A steel rack carrier rolls on polyurethane wheels and can build up static charge. It needs a contact that leads the charge to the floor.

- Fixing point: an M5 thread in the vertical side of a cross tube, 67.5 mm above the floor. That side is 15 mm high, with the thread at mid-height.
- The contact has to touch the floor while the carrier rolls, in both directions, without scratching a coated surface or catching on joints.
- Indoor, dry, walking speed.
- It will wear, and has to be changed with one tool.
- Quantity: 40 a year.

A metal chain or brush would mark a coated floor. A flexible strip of rubber bends either way and slides over joints. The NBR has to be a conductive grade, or the strap does nothing.

The strip is 14 mm wide and 3 mm thick. From the screw it reaches down 92.5 mm, which is 25 mm more than the height above the floor, and 7 mm up, so its top stays within the tube's 15 mm side. One 5.5 mm hole takes the M5 screw, and that is the only fastening to undo when it is changed.

The extra 25 mm bends over and trails on the floor either way. A strap of just 67.5 mm has no spare length: wear or a dip in the floor breaks contact, and even a new one that hangs 1 mm high never touches the floor. The weak point is still wear: it eats into the 25 mm, and once that is gone, so is the contact. It should be checked at each service and replaced early, as it costs little. At 40 a year it is cut from sheet by laser, without a die, and its corners are rounded by 2 mm.

The model, in FreeCAD, has the strap straight, as it is cut:

```python
"""Earthing strap. z runs up from the middle of the screw hole; the floor is at z = -67.5."""

import FreeCAD as App
import Part
from FreeCAD import Vector

CROSS = (40, 15, 2)
CLEAR = {3: 3.4, 4: 4.5, 5: 5.5, 6: 6.6, 8: 9, 10: 11, 12: 13}
CHANNEL_TOP = 60
STRAP = (14, 3)
TRAIL = 25  # spare length, drawn straight; it bends over and trails on the floor

CROSS_Z = CHANNEL_TOP + CROSS[1] / 2

w, t = STRAP

strap = Part.makeBox(w, t, CROSS_Z + TRAIL + w / 2, Vector(-w / 2, -t / 2, -CROSS_Z - TRAIL))
corners = [e for e in strap.Edges if abs(e.Vertexes[0].Y - e.Vertexes[-1].Y) > t / 2]
strap = strap.makeFillet(2, corners)
hole = Part.makeCylinder(CLEAR[5] / 2, t + 2, Vector(0, -t / 2 - 1, 0), Vector(0, 1, 0))

result = strap.cut(hole)
Part.show(result)
```
